- Sits round a bolt where a drone's main spar enters its wing root socket.
- The spar is a 30 x 1 mm tube, up to 0.3 mm under size, with 8.2 mm cross holes. The socket has the same holes, is 34 mm wide across the bolt, bored 30.2 mm and, at the outer of its two bolts only, slit, so that this bolt can close it on the tube.
- An M6 bolt runs through the middle, with its head on one side and a nut on the other.
- It must stop the bolt from crushing the tube.
- Push or pull along the spar: up to 5.8 kN, shared by two bolts. It comes from a hard landing: 450 N on a foot 909 mm outboard of the socket, carried by two spars 70 mm apart.
- 40 a year.

The length decides whether this joint works. The socket must close by 0.2 mm to grip a full-size tube, and by 0.5 mm on one that is 0.3 mm under size. I make the sleeve 33.4 mm long, 0.6 mm shorter than the socket is wide. The outer bolt always closes the socket on the tube first. After at most 0.4 mm more it stops on the sleeve, which keeps it from crushing the tube. At the inner bolt the socket is not slit and itself keeps the bolt off the tube; the sleeve there only carries the load along the spar.

The bolts must be tightened to no more than 4 N·m, which pulls about 3.3 kN. The sleeve's chamfered ends have only 12.8 mm² and yield at about 3.5 kN; at the 10 N·m usual for M6 the bolt would pull about 8 kN and crush them.

An 8 mm outside diameter also spreads the pull. Two sleeves on two 1 mm walls each give 32 mm² of bearing, so 5.8 kN makes 181 MPa; bare 6 mm bolts would make 242. The sleeve's 6061 yields at about 275 MPa, so it holds.

It is turned from 6061 bar, bored 6.2 mm for the bolt, with 0.3 mm chamfers so that it enters the holes easily, and anodised.

CAD program (CadQuery, mm):

```python
"""Main root sleeve."""

import cadquery as cq

ROOT_SLEEVE_D = 8
PIN_PLAY = 0.2
NIP = 0.6  # the sleeve is this much shorter than its socket is wide, so the outer bolt closes the slit socket even on a tube 0.3 under size
MAIN_D = 30
SOCKET_WALL = 2

d = ROOT_SLEEVE_D
tube_d = MAIN_D
bore = 6 + PIN_PLAY

long = tube_d + 2 * SOCKET_WALL - NIP
result = (
    cq.Workplane("XY")
    .circle(d / 2)
    .extrude(long)
    .faces("<Z or >Z")
    .edges()
    .chamfer(0.3)
    .faces(">Z")
    .workplane(origin=(0, 0, long))
    .hole(bore)
)
```
